- Inner half of the port aileron on an unmanned aircraft; it moves 20° each way at up to 40 m/s.
- Measured along the hinge axis from its inboard end.
- Inboard end: a Ø2 pin enters from the wing's rib and may go 9 deep.
- At 305.5: a fixed hinge lug, 3 wide, with a Ø2 pin 16 long.
- At 327.5: the outer half joins, with a hollow tongue 8 long that is glued inside this part.
- A fixed web stands 12 ahead of the axis.
- The wing's trailing edge lies 109 behind the axis at the inboard end and 87 at the joint.
- A Ø1.6 wire with a bent end drives it 215 out, 16.5 below the axis, with 0.8 Nm.
- Air load on the whole aileron about 30 N. Two a year.

Skin, ribs, horn and hinge can be one hollow piece if it is sintered, so I choose PA12, filled and painted.

The section is a round nose with two straight flanks. The nose radius is 10 mm at the inboard end, which clears the web by 2 mm at any angle, and 7.8 mm at the joint. The tail stops 3 mm short of the wing's edge line and is 1 mm thick.

Walls are 0.8 mm, with two 1 mm ribs inside. The joint end is open for the tongue, and 6 mm holes in the ribs let the powder out there. The inboard 12 mm is solid and holds the end pin in a 2.1 mm bore.

Round the lug the nose is solid, with a 4 mm slot that leaves 0.5 mm each side. The horn is 2 mm thick. Its 1.75 mm hole has eased mouths, so the bent wire threads in; the drive force is 0.8 / 0.0165 = 48 N.

The part in build123d (millimetres):

```python
"""Port inner aileron."""

import math
from bisect import bisect
from functools import cache
from build123d import *

LEAD_IN = 0.4
BOND = 0.15
WING_TIP = 960
WING = [(70, 93, 532, 1), (900, 284, 476, 1), (920, 289, 471, 0.96), (940, 297, 446, 0.88), (953, 311, 408, 0.76), (WING_TIP, 345, 357, 0.5)]
AILERON_X = (230, 885)
HINGE_Y = 412
AILERON_R = (10, 5.6)
AILERON_Z = (3.9, 2.2)
END_GAP = 0.5
AILERON_HORN_X = 445
AILERON_HORN = 16.5
RIB_T = 7
HINGE_PIN = (2, 16)
SURFACE_WALL = 0.8
SURFACE_END = 12
LUG_T = 3
WIRE_HOLE = 1.75
X = Vector(1, 0, 0)
SIDES = (1, -1)  # both ways along an axis
CUT = Mode.SUBTRACT


def smooth(xs, rows, x):
    """The row at x, on curves that pass through the given rows and never overshoot them."""
    k = min(max(bisect(xs, x) - 1, 0), len(xs) - 2)

    def rate(i, j):
        return (rows[i + 1][j] - rows[i][j]) / (xs[i + 1] - xs[i])

    def slope(i, j):
        if i in (0, len(xs) - 1):
            return rate(min(i, len(xs) - 2), j)
        p, q, a, b = rate(i - 1, j), rate(i, j), xs[i] - xs[i - 1], xs[i + 1] - xs[i]
        return 3 * (a + b) / ((2 * b + a) / p + (b + 2 * a) / q) if p * q > 0 else 0

    h = xs[k + 1] - xs[k]
    t = (x - xs[k]) / h
    return [(1 + 2 * t) * (1 - t) ** 2 * rows[k][j] + t * (1 - t) ** 2 * h * slope(k, j) + t * t * (3 - 2 * t) * rows[k + 1][j] + t * t * (t - 1) * h * slope(k + 1, j) for j in range(len(rows[k]))]


def polar(r, angle):
    return r * math.cos(math.radians(angle)), r * math.sin(math.radians(angle))


def stand(at, way=(0, 0, 1), x=None):
    """The place at a point, with its z along way."""
    return Plane(origin=at, x_dir=x, z_dir=way).location


def rod(d, at, way, length, mode=Mode.ADD):
    with Locations(stand(at, way)):
        Cylinder(d / 2, length, align=(Align.CENTER, Align.CENTER, Align.MIN), mode=mode)


def block(x0, x1, y0, y1, z0, z1, mode=Mode.ADD):
    with Locations((min(x0, x1), min(y0, y1), min(z0, z1))):
        Box(abs(x1 - x0), abs(y1 - y0), abs(z1 - z0), align=Align.MIN, mode=mode)


def bore(d, at, way, depth):
    rod(d, at, way, depth, CUT)


def seat(d, at, way, depth):
    """A bore with a lead-in."""
    bore(d, at, way, depth)
    with Locations(stand(at, way)):
        Cone(d / 2 + LEAD_IN, d / 2, LEAD_IN, align=(Align.CENTER, Align.CENTER, Align.MIN), mode=CUT)


def wire_hole(at, way):
    """Through a horn 2 thick, about its middle; both mouths are eased, so that a Z-bend threads in."""
    for side in SIDES:
        seat(WIRE_HOLE, Vector(at) - way * side, way * side, 2)


def outline(points, radius=0, plane=Plane.XY, hollow=None):
    """A polygon with round corners; hollow is the radius of those that point inward."""
    area = sum(a[0] * b[1] - a[1] * b[0] for a, b in zip(points, [*points[1:], points[0]]))
    points = points if area > 0 else points[::-1]
    inward = [p for a, p, b in zip([points[-1], *points], points, [*points[1:], points[0]]) if (p[0] - a[0]) * (b[1] - p[1]) < (p[1] - a[1]) * (b[0] - p[0])]
    with BuildSketch(plane) as sketch:
        Polygon(*points, align=None)
        for corners, r in ((inward, radius if hollow is None else hollow), ([p for p in points if p not in inward], radius)):
            if corners and r:
                fillet([v for v in sketch.vertices() if any(math.dist((v.X, v.Y), p) < 1e-4 for p in corners)], r)
    return sketch.sketch


def wedge(x, y, z, radius, tail, edge=1.0):
    """The section of a control surface: a round nose about (y, z), and two straight flanks to a blunt edge at tail."""
    lean = math.degrees(math.acos(radius / math.hypot(tail, edge / 2)) + math.atan2(edge / 2, tail))
    a, b = polar(radius, lean)
    points = [(x, y + a, z - b), (x, y + tail, z - edge / 2), (x, y + tail, z + edge / 2), (x, y + a, z + b)]
    return Wire([*(Edge.make_line(p, q) for p, q in zip(points, points[1:])), Edge.make_three_point_arc(points[-1], (x, y - radius, z), points[0])])


def wing_row(x):
    if x <= WING[1][0]:
        return [a + (b - a) * (x - WING[0][0]) / (WING[1][0] - WING[0][0]) for a, b in zip(WING[0][1:], WING[1][1:])]
    rows = [(880, *wing_row(880)), *WING[1:]]
    return smooth([-math.sqrt(WING_TIP - r[0]) for r in rows], [r[1:] for r in rows], -math.sqrt(WING_TIP - x))


AILERON_ENDS = [Vector(x, HINGE_Y, z) for x, z in zip(AILERON_X, AILERON_Z)]
AILERON_L = (AILERON_ENDS[1] - AILERON_ENDS[0]).length
MIDDLE_HINGE = AILERON_L / 2 - 22
AILERON_CHORD = [wing_row(x)[1] - 3 - HINGE_Y for x in AILERON_X]


def surface_body(x0, x1, size, wall=0.0):
    """A stretch of a control surface, so far under its face; size(x) gives its nose radius and chord."""
    sections = []
    for x in (x0, x1):
        radius, chord = size(x)
        sections.append(wedge(x, 0, 0, radius - wall, chord * (1 - wall / (radius - 0.5))))
    return Solid.make_loft(sections, ruled=True)


def surface_horn(x, reach, root):
    extrude(outline([(3, -root), (24, -root / 2), (3, -reach - 3), (-3, -reach - 3), (-3, -root)], 0, Plane.YZ.offset(x - 1)), 2)
    wire_hole((x, 0, -reach), X)


def aileron_size(x):
    return [a + (b - a) * x / AILERON_L for a, b in (AILERON_R, AILERON_CHORD)]


def aileron_half(end, way):
    """From the joint in the middle to one end, with two ribs inside."""
    joint = AILERON_L / 2
    with BuildPart() as room:
        add(surface_body(*sorted((joint - way, end - way * SURFACE_END)), aileron_size, SURFACE_WALL))
        for k in (1, 2):
            x = joint + (end - joint) * k / 3
            block(x - 0.5, x + 0.5, -20, 150, -20, 20, CUT)
            rod(6, (x - 1, 4, 0), X, 2)
    with BuildPart() as half:
        add(surface_body(*sorted((joint, end)), aileron_size))
        add(room.part, mode=CUT)
        bore(HINGE_PIN[0] + 0.1, (end, 0, 0), -way * X, HINGE_PIN[1] - RIB_T)
    return half.part


@cache
def make_port_inner_aileron():
    x, (pin, long) = AILERON_HORN_X - AILERON_X[0], HINGE_PIN
    with BuildPart() as knuckle:
        add(surface_body(MIDDLE_HINGE - long / 2, MIDDLE_HINGE + long / 2, aileron_size, SURFACE_WALL / 2))
        block(0, AILERON_L, 8, 150, -20, 20, CUT)
    with BuildPart() as aileron:
        add([aileron_half(0, -1), knuckle.part])
        block(MIDDLE_HINGE - LUG_T / 2 - END_GAP, MIDDLE_HINGE + LUG_T / 2 + END_GAP, -20, 4.5, -20, 20, CUT)
        bore(pin + BOND, (MIDDLE_HINGE - long / 2, 0, 0), X, long)
        surface_horn(x, AILERON_HORN, aileron_size(x)[0] - 2)
    return aileron.part


result = make_port_inner_aileron()
```
